Closure for the filler neck of a 35 L spray tank on a drone. Opened by wet, gloved hands at every refill; 200 a year.

Datum: the neck's top face; the neck leans 22°.
- Neck: 106 mm bore, and a stub trapezoidal thread, 125 mm over its crests and 121 at its roots, 8 mm pitch, 30° between flanks, over the top 13 mm.
- A wider collar begins 19 mm below the top.
- Foam gasket: 126.6 mm outside, 108 inside, 3 mm thick, to be squeezed by 1 mm. It must stay in the cap when the cap is off.
- Vent valve: rubber, for a 6 mm hole, gripping a thickness of 4.2 mm.
- No leaks when the machine tilts. Pesticides, fertiliser, sun.

Two hundred a year is too few for a mould that unscrews itself from a thread. So I mould the cap in polypropylene with a plain skirt and cut the thread on a lathe afterwards. PP also stands the chemicals. Plain PP turns brittle in the sun, though, so it must be a UV-stabilised grade, coloured with carbon black.

The thread has 0.3 mm of play on each side, so grit doesn't jam it. The skirt is 18 mm deep and ends 1 mm above the collar, so the gasket, not the skirt, stops the cap. The ceiling lies 2 mm above the neck, which squeezes the 3 mm gasket by 1.

Behind the thread, the bore opens to 126 mm over a height of 6. The thread's crest measures 121.6, so the gasket snaps in behind it and stays there.

The top is 3 mm thick. A boss of 1.2 mm in its middle makes up the 4.2 mm that the vent valve grips. Eighteen ribs round the skirt give a wet glove its hold.

CAD program (build123d, mm):

```python
"""Tank cap."""

import math
from build123d import *

NECK_D = 125
NECK_PITCH = 8
THREAD_DEPTH = 2
THREAD_FLOOR = 3.6
THREAD_ANGLE = 30
THREAD_PLAY = 0.3
CAP_BORE = NECK_D + 2 * THREAD_PLAY
CAP_RELIEF_D = NECK_D + 1
CAP_RELIEF = 6
CAP_WALL, CAP_SKIRT, CAP_BOSS, VENT_D, GASKET, GASKET_SQUEEZE = 3, 18, 1.2, 6, 3, 1
CAP_CEILING = GASKET - GASKET_SQUEEZE
THREAD_START = CAP_CEILING - CAP_RELIEF / 2 - 3 * NECK_PITCH
ON_BASE = (Align.CENTER, Align.CENTER, Align.MIN)


def rod(d, z0, z1, mode=Mode.ADD):
    with Locations((0, 0, (z0 + z1) / 2)):
        Cylinder(d / 2, abs(z1 - z0), mode=mode)


def both_sides(half):
    """A closed outline from its half on the +y side."""
    return half + [(x, -y) for x, y in reversed(half) if y]


def outline(points):
    Polygon(*(points if sum(a[0] * b[1] - a[1] * b[0] for a, b in zip(points, points[1:] + points[:1])) > 0 else points[::-1]), align=None)


def thread_groove(floor, outward, start):
    """Three turns of the filler thread's groove, up from z = start; it opens from the radius floor, outward (1) or inward (-1)."""
    depth = THREAD_DEPTH + 1
    mouth = THREAD_FLOOR / 2 + depth * math.tan(math.radians(THREAD_ANGLE / 2))
    with BuildPart() as turn:
        with BuildLine() as path:
            Helix(NECK_PITCH, NECK_PITCH, floor)
        with BuildSketch(Plane.XZ):
            outline(both_sides([(floor, THREAD_FLOOR / 2), (floor + outward * depth, mouth)]))
        sweep(path=path.line, is_frenet=True)
    return [Pos(0, 0, start + k * NECK_PITCH) * turn.part for k in range(3)]


def cap_body():
    with BuildPart() as cap:
        with Locations((0, 0, -CAP_SKIRT)):
            Cone(NECK_D / 2 + 3, NECK_D / 2 + 2.5, CAP_SKIRT + CAP_CEILING + CAP_WALL, align=ON_BASE)
        fillet(cap.edges().sort_by(Axis.Z)[-1], 2.5)
        with PolarLocations(NECK_D / 2 + 2.4, 18), Locations((0, 0, -CAP_SKIRT)):
            Cone(1.8, 1.2, CAP_SKIRT + 2, align=ON_BASE)  # grip ribs
        with Locations((0, 0, CAP_CEILING + CAP_WALL)):
            Cone(12, 10.5, CAP_BOSS, align=ON_BASE)
        Cone(VENT_D / 2 - 0.05, VENT_D / 2 + 0.05, 8, align=ON_BASE, mode=Mode.SUBTRACT)  # for the vent valve
    return cap.part


grooves = thread_groove(CAP_BORE / 2, -1, THREAD_START)
with BuildPart() as cap:
    add(cap_body())
    rod(CAP_BORE - 2 * THREAD_DEPTH, -CAP_SKIRT, CAP_CEILING, Mode.SUBTRACT)
    rod(CAP_RELIEF_D, CAP_CEILING - CAP_RELIEF, CAP_CEILING, Mode.SUBTRACT)
    for groove in grooves:
        add(groove, mode=Mode.SUBTRACT)

result = cap.part
```
